Each of two hinges on a robot's heavy engine cover has a leaf on the hull and a leaf on the cover. I want one base for all four leaves: 200 a year.

A leaf has two upright cheeks, 8 mm thick and 72 tall, fixed to the base. Over their outer faces they measure 50 mm on the hull and 33 on the cover. The pin's axis lies 40 mm out from the mounting face and 52 mm above or below the base's middle. On the hull, the open cover comes to rest against the base, 13 to 21 mm below the pin's axis.

Behind the sheet at each place is an 8 mm steel plate that can be tapped where you like. A hinge takes up to 1.3 kN in any direction square to its pin. The base must come off with hand tools. It stands outdoors in rain and spray.

With screws 44 mm apart in height, the pin lies 52 + 22 = 74 mm along from the farther pair and 40 mm out. The worst pull is square to the line between them, 28 degrees from straight out toward the base's middle, on a lever of √(74² + 40²) = 84 mm. The nearer pair then takes 1.3 × 84 / 44 = 2.5 kN, or 1.24 kN a screw. Four M8 screws carry that easily, in 9 mm holes.

Across, they stand 72 mm apart. Their 14 mm heads then clear the wider pair of cheeks by 4 mm on each side, so one base suits hull and cover.

The narrower pair sets the thickness. There a screw sits 19.5 mm outside the cheek and bends half the plate's height with 24 N m. At 5 mm that is about 145 MPa; at 3 mm it would be about 400 and yield.

So it is a flat S235 plate, 94 × 80 × 5 mm with 8 mm corner radii, laser-cut. The 80 mm height leaves 4 mm beyond each cheek for its weld, and catches the open cover's stops. Powder coat follows.

The model, in OpenSCAD:

```openscad
// Hinge plate.

$fn = 96;

clear_8 = 9;
hinge_plate_t = 5;
hinge_plate = [94, 80];
corner_r = 8;
hinge_pitch = [72, 44];
eps = 0.01;

module oblong(length, width, r) {
    offset(r)
        square([length - 2 * r, width - 2 * r], center = true);
}

module holes(d, pitch, depth) {
    for (x = [-1, 1] * pitch[0] / 2, y = [-1, 1] * pitch[1] / 2)
        translate([x, y, -eps])
            cylinder(d = d, h = depth + 2 * eps);
}

// A flat piece: its outline and holes.
difference() {
    linear_extrude(hinge_plate_t)
        oblong(hinge_plate[0], hinge_plate[1], corner_r);
    holes(clear_8, hinge_pitch, hinge_plate_t);
}
```
